The arm of a hold-down clamp swings 91 degrees about a fixed pivot and presses a frame through an M5 spindle. From that pivot, the link pivot is 12.5 mm out on the arm's axis and the spindle is 52.5 mm out. The spindle must also shift along the arm by 15 mm, and is held by nuts on washers made for an arm 10 mm wide. Both pivots are bushes of 5.97 mm diameter, and there the arm runs between plates 4.5 mm apart. A stop bush of the same diameter lands on the arm's upper edge, 22 mm out, with its centre 8 mm above the axis. The worst load is 600 N upward at the spindle. It works indoors, 300 times a day, and 40 arms are needed a year.

The arm must be narrow at its pivots and slotted at its spindle. One strip of 2 mm C45 folded to a U gives both. The closed end makes a 6 mm slot, 10 mm wide outside. Then the sides draw in at 35 degrees to two tails, 4.2 mm over both, which leaves 0.15 mm each side between the plates.

The worst section is at the link hole: 600 N x 40 mm = 24,000 N mm. Two tails 10 mm deep with 6 mm holes see 459 MPa there, so the steel is hardened after forming. Both tails are drilled in line, and their holes are ground after hardening.

The 10 mm depth also puts the upper edge 5 mm above the axis, where the stop bush lands. The tails stay parallel to 24 mm, past that point. The slot's straight part is 24 mm long, which gives the spindle its adjustment.

The part in build123d (millimetres):

```python
"""Arm. One strip folded to a U, its two tails side by side at the pivots."""

from math import cos, radians, sin
from build123d import *

PIVOT_A = (71, 66)
PIVOT_C = (83.5, PIVOT_A[1])
SHEET = 2
TAIL_GAP = 0.2
BUSH_HOLE = 6
ARM_H, ARM_L, ARM_SLOT, ARM_TAIL, SPREAD_ANGLE = 10, 60, 6, 24, 35
ARM_R = ARM_SLOT / 2
ARM_MID = ARM_R + SHEET / 2
SPREAD_FLAT = (ARM_MID - (TAIL_GAP + SHEET) / 2 - 2 * ARM_MID * (1 - cos(radians(SPREAD_ANGLE)))) / sin(radians(SPREAD_ANGLE))
ARM_STRAIGHT = ARM_L - ARM_R - SHEET - ARM_TAIL - 2 * ARM_MID * sin(radians(SPREAD_ANGLE)) - SPREAD_FLAT * cos(radians(SPREAD_ANGLE))
ARM_HOLES = [0, PIVOT_C[0] - PIVOT_A[0]]


def strip(plane, start, runs, thickness, heading=0):
    """The edge view of bent sheet. runs: flat lengths, and (angle, inside radius) for bends."""
    with BuildSketch(plane) as sketch:
        with BuildLine():
            at = Vector(start)
            for run in runs:
                if isinstance(run, tuple):
                    at = JernArc(at, (cos(radians(heading)), sin(radians(heading))), run[1] + thickness / 2, run[0]) @ 1
                    heading += run[0]
                else:
                    at = PolarLine(at, run, heading) @ 1
        trace(line_width=thickness)
    return sketch.sketch


ARM_SIDE = [ARM_H / 2 + ARM_TAIL, (-SPREAD_ANGLE, ARM_R), SPREAD_FLAT, (SPREAD_ANGLE, ARM_R), ARM_STRAIGHT]
ARM_RUNS = ARM_SIDE + [(180, ARM_R)] + ARM_SIDE[::-1]

with BuildPart() as arm:
    extrude(strip(Plane.XY, (-ARM_H / 2, -(TAIL_GAP + SHEET) / 2), ARM_RUNS, SHEET), ARM_H / 2, both=True)
    with BuildSketch(Plane.XZ):
        Rectangle(ARM_H, 2 * ARM_H, align=(Align.MAX, Align.CENTER))
        Circle(ARM_H / 2, mode=Mode.SUBTRACT)
        with Locations([(x, 0) for x in ARM_HOLES]):
            Circle(BUSH_HOLE / 2)
    extrude(amount=ARM_H, both=True, mode=Mode.SUBTRACT)

result = arm.part
```
